- Covers three AAA cells in the back of a hand-held transmitter. It must open only with a tool.
- Datum: centre of the door opening, on the case's outer face; depth is measured inward.
- Opening: a rebate 70.4 x 36.6 mm, corners 2, with its ledge 1.3 mm deep.
- Fixing points at x = ±30.7 on the long centre line: flat seats 3.1 mm deep, in round recesses 7.2 mm across. Each has a pilot hole for a 2 x 6 mm thread-forming screw, whose head is 3.8 mm across and 1.7 high.
- With cells of the largest standard diameter, 10.5 mm, their nearest point is 1.5 mm deep. Springs at the ends of the bay hold them lengthwise, so they don't push on the door.
- Lies under the player's fingers: nothing may stand out.
- 100,000 a year.

Fingers rest on this door, so the screw heads have to disappear in a plate that is only 1.3 mm thick. At each screw a boss, 6.8 mm across, goes down into the recess and stands on the seat. Its well is 4.3 mm wide and 1.8 mm deep, which sinks the 1.7 mm head and leaves 1.3 mm of plastic under it.

The plate measures 70.0 x 35.8 mm, 0.2 mm smaller than the rebate at each end and 0.4 mm at each long side. It lies flush outside and 0.2 mm clear of the largest cells.

Moulded ABS gives plate, bosses and wells in one shot, with the parting at the inner face. Two screws make the cover tool-operated; it has no latch to break.

The part in build123d (millimetres):

```python
"""Battery door. The centre of the opening, on the case's outer face, lies at (0, 21, -31.5); depth runs toward +z."""

import math
from build123d import *

DRAFT = 1.0
TX_BACK = -31.5
TX_CLEAR = 2.4
TX_HEAD_ROOM = 4.3
BAY_Y = 21.0
DOOR_HALF, DOOR_HEIGHT, DOOR_THICK, DOOR_SCREW_X, DOOR_WELL, DOOR_BOSS = 35.2, 36.6, 1.3, 30.7, 1.8, 6.8
SIDES = (1, -1)


def flipped(points, side=-1):
    return [(side * p[0], *p[1:]) for p in points]


def oblong(x0, x1, y0, y1, *radius):
    return [(x0, y0, *radius), (x1, y0, *radius), (x1, y1, *radius), (x0, y1, *radius)]


def centred(width, height, *radius, at=(0, 0)):
    return oblong(at[0] - width / 2, at[0] + width / 2, at[1] - height / 2, at[1] + height / 2, *radius)


def outline(points, plane=Plane.XY):
    area = sum(a[0] * b[1] - a[1] * b[0] for a, b in zip(points, [*points[1:], points[0]]))
    with BuildSketch(plane) as sketch:
        Polygon(*[p[:2] for p in (points if area > 0 else points[::-1])], align=None)
        for x, y, radius in (p for p in points if len(p) > 2):
            fillet(sketch.vertices().sort_by_distance((x, y, 0))[0], radius)
    return sketch.sketch


def prism(points, start, end, taper=DRAFT, plane=Plane.XY, edge=0):
    """An extrusion that narrows by its draft from start to end; edge chamfers the end."""
    base = Plane(plane.offset(start).origin, x_dir=plane.x_dir, z_dir=plane.z_dir * math.copysign(1, end - start))
    with BuildPart() as part:
        extrude(outline(points, plane.offset(start)), abs(end - start), dir=base.z_dir)
        if taper:
            draft(part.faces().sort_by(Axis(base.origin, base.z_dir))[1:-1], base, taper)
        if edge:
            chamfer(part.faces().sort_by(Axis(base.origin, base.z_dir))[-1].edges(), edge)
    return part.part


def turned(profile, at=(0, 0), plane=Plane.XY):
    """A profile of (radius, height) revolved about an upright axis."""
    with BuildPart() as part:
        revolve(outline(profile, Plane.XZ), Axis.Z)
    return part.part.moved(plane.location * Location((*at, 0)))


def peg(d, start, end, at=(0, 0), taper=DRAFT, plane=Plane.XY, lead=0):
    """A round boss or core pin, d across at its start; lead chamfers the end, or if negative widens the start."""
    way, tip = math.copysign(1, end - start), d / 2 - abs(end - start) * math.tan(math.radians(taper))
    foot = [(d / 2 - lead, start), (d / 2, start - way * lead)] if lead < 0 else [(d / 2, start)]
    top = [(tip, end - way * lead), (tip - lead, end)] if lead > 0 else [(tip, end)]
    return turned([(0, start), *foot, *top, (0, end)], at, plane)


def bore(d, start, end, at=(0, 0), plane=Plane.XY, lead=0):
    return peg(d, start, end, at, 0, plane, -lead)


def cut(*tools):
    for tool in tools:
        add(tool, mode=Mode.SUBTRACT)


DOOR_Z = TX_BACK + DOOR_THICK


def paired(points):
    return [p for s in SIDES for p in flipped(points, s)]


with BuildPart() as part:
    add(prism(centred(2 * DOOR_HALF - 0.4, DOOR_HEIGHT - 0.8, 1.8, at=(0, BAY_Y)), DOOR_Z, TX_BACK))
    for at in paired([(DOOR_SCREW_X, BAY_Y)]):
        add(peg(DOOR_BOSS, DOOR_Z, DOOR_Z + DOOR_WELL, at))
        cut(peg(TX_HEAD_ROOM, TX_BACK, TX_BACK + DOOR_WELL, at), bore(TX_CLEAR, TX_BACK, DOOR_Z + DOOR_WELL, at))

result = part.part
```
